Cover the cooling side of a motor drive that hangs in a cabinet. Datum: the drive's front right bottom corner; x right, y back, z up, in mm.

The heat sink's plate faces you at x = -62, from z = 0 to 220. Its end walls leave you y = 34.5 to 191. Fins reach x = -106. A fan, 80 square with a 76 bore, is centred at y = 109.2, z = 110, its front at x = -104. It blows 11 L/s at the fins, and the air must leave upwards and downwards.

The plate is 5 thick. Its top and bottom edges are notched 2.4 deep, right through, at y = 35.3 to 51.2 and 137.8 to 154.2. On your side of the notches, barbed lugs reach from the plate to x = -67, at y = 39.5 to 47 and 142 to 150. They catch at x = -62 and stand out to z = 219 and 1. Rails at both end walls offer support at z = 205.5 and 14.5.

A driver must reach fixing screws at x = -105.5: z = 214.5 straight from the front, z = 5.5 leaning up from below. The next device starts at x = -120. No finger may enter; the plate reaches 90 °C. 5,000 a year.

The heat sink's end walls close front and back, so the cover is a three-walled channel, moulded in PC-ABS V0 with 2.2 mm walls. It draws off to the left, and a slide each at top and bottom forms the slots there.

Air leaves through nineteen slots 2.8 mm wide at each end, continued by shorter ones in a ledge. Together they open about 3,400 mm², so 11 L/s leaves at some 3.2 m/s. In front of the fan, 4 mm slots form the grille. A collar behind it ends 0.8 mm from the fan's face, so the fan draws fresh air and not its own warm air from inside the cover.

The top and bottom left corners step in by about 12 mm. These ledges make room for a driver to both fixing screws, straight at the top and leaning at the bottom, and they rest on the heat sink's rails.

Four tabs reach over the plate's edges. At the root of each, a window snaps over a lug, so no screws are needed.

The part in CadQuery (millimetres):

```python
"""Fin cover."""

import math
import cadquery as cq

DRIVE_W, DRIVE_D, DRIVE_H = 111, 196, 220
WALL = 2.2
BACK_Y = 191
SINK_X, DECK_X, SINK_FRONT = -62, -57, 34.5  # the heat sink's plate and the back of its front wall
LEDGE_X, LEDGE_Z = -99.5, 208
FAN = 80
FAN_Y = 109.2
FAN_Z = 110
BARB_L = 3.5
FIN_COVER_TABS = ((35.5, 51), (138, 154))
SLOT_W = 2.8
FIN_SLOTS, FIN_SLOT_Y, FIN_SLOT_PITCH = 19, 45, 7.6


def with_foot(*upper):
    """The upper half of an outline in x, z, and its mirror image below."""
    return [*upper, *[(x, DRIVE_H - z, radius) for x, z, radius in upper[::-1]]]


def profile(y0, y1, points):
    """A closed outline through points (x, z, corner radius), extruded from y0 to y1."""
    body = cq.Workplane("XZ", origin=(0, y0, 0)).polyline([p[:2] for p in points]).close().extrude(y0 - y1)
    for x, z, radius in points:
        if radius:
            body = body.edges(cq.selectors.NearestToPointSelector((x, (y0 + y1) / 2, z))).fillet(radius)
    return body


def oblongs(a, b, rows):
    """Round-ended slots from a to b in x, one for each y in rows, through the full height."""
    return cq.Workplane("XY").pushPoints([((a + b) / 2, y) for y in rows]).slot2D(b - a, SLOT_W).extrude(DRIVE_H)


def fin_cover_room():
    side, step, far = WALL - DRIVE_W, LEDGE_X + WALL, SINK_X + 50
    return profile(0, DRIVE_D, with_foot(
        (side, LEDGE_Z - WALL - 0.15, 1),
        (step - 0.1, LEDGE_Z - WALL, 1),
        (step + 0.3, DRIVE_H - WALL - 0.4, 1),
        (far, DRIVE_H - WALL + 0.5, 0),
    ))


def make_fin_cover():
    edge, top, left = SINK_X - 0.1, DRIVE_H, -DRIVE_W
    rows = [FIN_SLOT_Y + FIN_SLOT_PITCH * k for k in range(FIN_SLOTS)]

    # the foot is like the top, and its ledge leads a driver to the lower fixing screw
    cover = profile(SINK_FRONT + 0.2, BACK_Y, with_foot(
        (edge, top, 0),
        (LEDGE_X + 0.3, top, 1),
        (LEDGE_X - 0.1, LEDGE_Z, 0.6),
        (left, LEDGE_Z, 1),
    ))
    for y0, y1 in FIN_COVER_TABS:
        cover = cover.union(
            cq.Workplane("XY", origin=(edge, y0, 0)).box(DECK_X - 0.3 - edge, y1 - y0, top, centered=False)
        )
    cover = cover.cut(fin_cover_room())

    cover = cover.cut(oblongs(LEDGE_X + 3.7, -69.5, rows))
    cover = cover.cut(oblongs(left + 3.3, LEDGE_X - 1.5, [y - 3 for y in rows]))
    for y0, y1 in FIN_COVER_TABS:
        cover = cover.cut(
            cq.Workplane("XY", origin=(SINK_X - BARB_L - 0.4, y0 + 3.7, 0))
            .box(BARB_L + 0.5, y1 - y0 - 7.4, top, centered=False)
        )

    # the fan's grille and collar
    inside = cq.Workplane("YZ", origin=(left + WALL, FAN_Y, FAN_Z))
    cover = cover.union(inside.circle(FAN / 2).extrude(4, taper=2))
    inside = cq.Workplane("YZ", origin=(left + WALL, FAN_Y, FAN_Z))
    cover = cover.cut(inside.circle((FAN - 3.2) / 2).extrude(4, taper=-2))

    grille = cq.Workplane("YZ", origin=(left, FAN_Y, FAN_Z))
    for k in range(-5, 6):
        u = 6.5 * k
        h = math.sqrt(37 ** 2 - u ** 2)
        for side in (-1, 1):
            grille = grille.moveTo(u, side * (h + 1.5) / 2).slot2D(h - 1.5, 4, 90)
    return cover.cut(grille.extrude(WALL))


result = make_fin_cover()
```
